A standard hobby servo drives a small bench rig and must stand upright, shaft on top. Origin: the centre of its case, on the mounting plate; the shaft is toward −y.

- Servo: case 40 mm long (y) and 20 mm wide. The underside of its lugs is at z = 37, and the case hangs 28 mm below that. Lug holes of 4.3 mm lie at (±5, ±24).
- Its lead leaves the −y end at x = 0, z = 12.5, through a grommet 7 mm wide, 4.4 mm high and 6 mm long. The lead can't be taken off.
- Plate: M2.5 threads at (±14, ±15), 5 mm deep, and 3 mm peg holes at (0, ±24).
- Load at a stall: 0.35 N m about the shaft, and 25 N toward −y at z = 53.
- A neighbour stands at y = −30.
- The servo can be changed while the mount stays on the plate.

We build 20 rigs a year, with one servo each.

Two piers carry the lugs, and a low frame joins them. Each pier is 7.5 mm thick, which leaves about 2.5 mm of resin on either side of the screw's pilot. The pilots are 2.5 mm wide for 2.9 mm tapping screws, because the resin is brittle, and 12 mm deep.

The gap between the piers is 40.6 mm for the 40 mm case. Slanted edges on the left lead the servo in from that side. A notch in the shaft-end pier is open to the left too, so the grommet slides in with its lead attached. The frame is 7 mm high, 2 mm under the case.

Four ears, 3 mm thick, take the plate's screws, and two pegs locate the mount. A stall tips it with 25 N × 53 mm = 1,325 N mm. Over the 42.8 mm from the front edge to the rear screws, that is at most 31 N for the pair.

Resin printing, upright, needs no tool for 20 a year.

CAD program (build123d, mm):

```python
"""Servo mount."""

from build123d import *

STAND_H = 40
SEAT_LEAD_IN = 0.3
SERVO_DROP = 3
SERVO_L = 40
SERVO_W = 20
SERVO_CORNER = 2
SERVO_EDGE = 1
LUG_PATTERN = (10, 48)
GROMMET_W = 7
GROMMET_H = 4.4
GROMMET_Z = -24.5
PIER_T, PIER_GAP, MOUNT_WALL_T, MOUNT_WALL_H, GROMMET_GAP = 7.5, 0.3, 3, 7, 0.6
PILOT_D, PILOT_DEPTH = 2.5, 12  # for tapping screws of 2.9; wide, for the resin is brittle
MOUNT_SCREWS, MOUNT_PEGS = [(x, y) for x in (-14, 14) for y in (-15, 15)], [(0, -24), (0, 24)]
PLATE_T = 5
RUBBER_FOOT_H = 3
EAR_W = 8
EAR_T = 3
PEG_D = 2.8
PEG_H = 2.5
PEG_LEAD_IN = 0.5
FIXING_HOLE_D = 2.9
PLATE_TOP = RUBBER_FOOT_H + PLATE_T
STAND_TOP = PLATE_TOP + STAND_H
LUG_LEVEL = STAND_TOP - SERVO_DROP
MOUNT_H = LUG_LEVEL - PLATE_TOP
LUG_HOLES = [(x * LUG_PATTERN[0] / 2, y * LUG_PATTERN[1] / 2) for x in (-1, 1) for y in (-1, 1)]
UP = (Align.CENTER, Align.CENTER, Align.MIN)
DOWN = (Align.CENTER, Align.CENTER, Align.MAX)


def pegs(places):
    with BuildPart() as locators:
        with Locations(*places):
            Cylinder(PEG_D / 2, PEG_H, align=DOWN)
        chamfer(locators.edges().group_by(Axis.Z)[0], PEG_LEAD_IN)
    return locators.part


inside = SERVO_L + 2 * PIER_GAP
with BuildPart() as mount:
    with BuildSketch():
        RectangleRounded(SERVO_W, inside + 2 * PIER_T, SERVO_CORNER)
    extrude(amount=MOUNT_H)
    with BuildSketch(Plane.YZ):
        with Locations((0, MOUNT_WALL_H)):
            RectangleRounded(inside, 2 * MOUNT_H, SERVO_CORNER, align=(Align.CENTER, Align.MIN))
    extrude(amount=SERVO_W, both=True, mode=Mode.SUBTRACT)
    with Locations(*[(-SERVO_W / 2, side * inside / 2, MOUNT_WALL_H + SERVO_CORNER) for side in (-1, 1)]):  # lead-in: the servo slides in from the left
        Box(4 * PIER_GAP, 4 * PIER_GAP, MOUNT_H, rotation=(0, 0, 45), align=UP, mode=Mode.SUBTRACT)
    with BuildSketch():
        with Locations(*[(0, y) for x, y in MOUNT_SCREWS if x > 0]):
            SlotCenterToCenter(2 * MOUNT_SCREWS[-1][0], EAR_W)
        with Locations(*MOUNT_SCREWS):
            Circle(FIXING_HOLE_D / 2, mode=Mode.SUBTRACT)
    extrude(amount=EAR_T)
    with BuildSketch():
        RectangleRounded(SERVO_W - 2 * MOUNT_WALL_T, inside - 2 * SERVO_CORNER - 1, SERVO_CORNER)
    extrude(amount=MOUNT_WALL_H, mode=Mode.SUBTRACT)
    with BuildSketch(Plane.XZ):  # its grommet follows this notch in the pier at the shaft end
        with Locations((GROMMET_W / 2 + GROMMET_GAP, MOUNT_H + GROMMET_Z)):
            RectangleRounded(SERVO_W, GROMMET_H + 2 * GROMMET_GAP, SERVO_EDGE + GROMMET_GAP, align=(Align.MAX, Align.CENTER))
    extrude(amount=SERVO_L, mode=Mode.SUBTRACT)
    with Locations(*[(x, y, MOUNT_H) for x, y in LUG_HOLES]):
        CounterSinkHole(PILOT_D / 2, PILOT_D / 2 + SEAT_LEAD_IN, PILOT_DEPTH, 90)
    add(pegs(MOUNT_PEGS))

result = mount.part
```
